Ninety-six enamelled wires of 0.4 mm lie in each slot of a motor's armature, at 75 V, and must be kept from the steel while they are wound in and for the motor's life. The slot is 24 mm long, with a 1.2 mm insulating plate of the same outline at each end. Its flanks spread at 13.85 degrees each side from a 1 mm root radius, 16.1 mm from the axis, to a width of 6 mm at 25.2 mm, where lips close it to a 2 mm opening. A wedge 5.2 mm wide and 0.5 thick later shuts it beneath the lips. With 13 slots to a motor, 15,600 are needed a year.

Every tenth of a millimetre here is taken from the copper. Polyester film of 0.25 mm uses about 5 of the slot's 34 mm²; film of 0.5 mm would take roughly twice that.

The liner is one strip, folded to the slot's own V, with a 1 mm outer radius at the root so that it lies against the steel. It is 26.4 mm long, which is the core plus both end plates, so no wire meets the joint between plate and core.

Its edges stop at a radius of 25.1 mm, 0.1 short of the lips. There the wedge fits between them, and the opening stays free for winding.

PET film is cut on a steel-rule die, a cheap tool. It is folded hot over a blade, because film folded cold springs open again. The lips would still keep it in the slot, but it would stand off the root, push its edges up against the lips and take room from the wire.

CAD program (build123d, mm):

```python
"""Slot liner."""

import math
from build123d import *

LAMINATION_T = 0.5
LAMINATIONS = 48
CORE_L = LAMINATIONS * LAMINATION_T
SLOTS = 13
CORE_TOOTH = 6.2
SLOT_ROOT = 1
SLOT_TOP = 25.2
SLOT_LEAN = 180 / SLOTS
SLOT_APEX = CORE_TOOTH / 2 / math.sin(math.radians(SLOT_LEAN))  # the radius at which the flanks of a slot would meet
LINER_T = 0.25
INSULATOR_T = 1.2
LINER_L = CORE_L + 2 * INSULATOR_T
LINER_TOP = SLOT_TOP - 0.1


def slot_flank(r, lining=0):
    """Half the width of a slot at r, inside a lining of that thickness."""
    lean = math.radians(SLOT_LEAN)
    return (r - SLOT_APEX) * math.tan(lean) - lining / math.cos(lean)


def slot_section(corners, root=SLOT_ROOT):
    with BuildSketch() as sketch:
        Polygon(*corners, align=None)
        fillet(sketch.vertices().sort_by(Axis.X)[0], root)
    return sketch.sketch


def lined_slot(lining, top):
    """The room in a slot inside a lining, as far out as top."""
    apex, half = SLOT_APEX + lining / math.sin(math.radians(SLOT_LEAN)), slot_flank(top, lining)
    return slot_section([(apex, 0), (top, -half), (top, half)], SLOT_ROOT - lining)


with BuildPart() as liner:
    with BuildSketch():
        add(lined_slot(0, LINER_TOP))
        add(lined_slot(LINER_T, SLOT_TOP), mode=Mode.SUBTRACT)
    extrude(amount=LINER_L)

result = liner.part
```
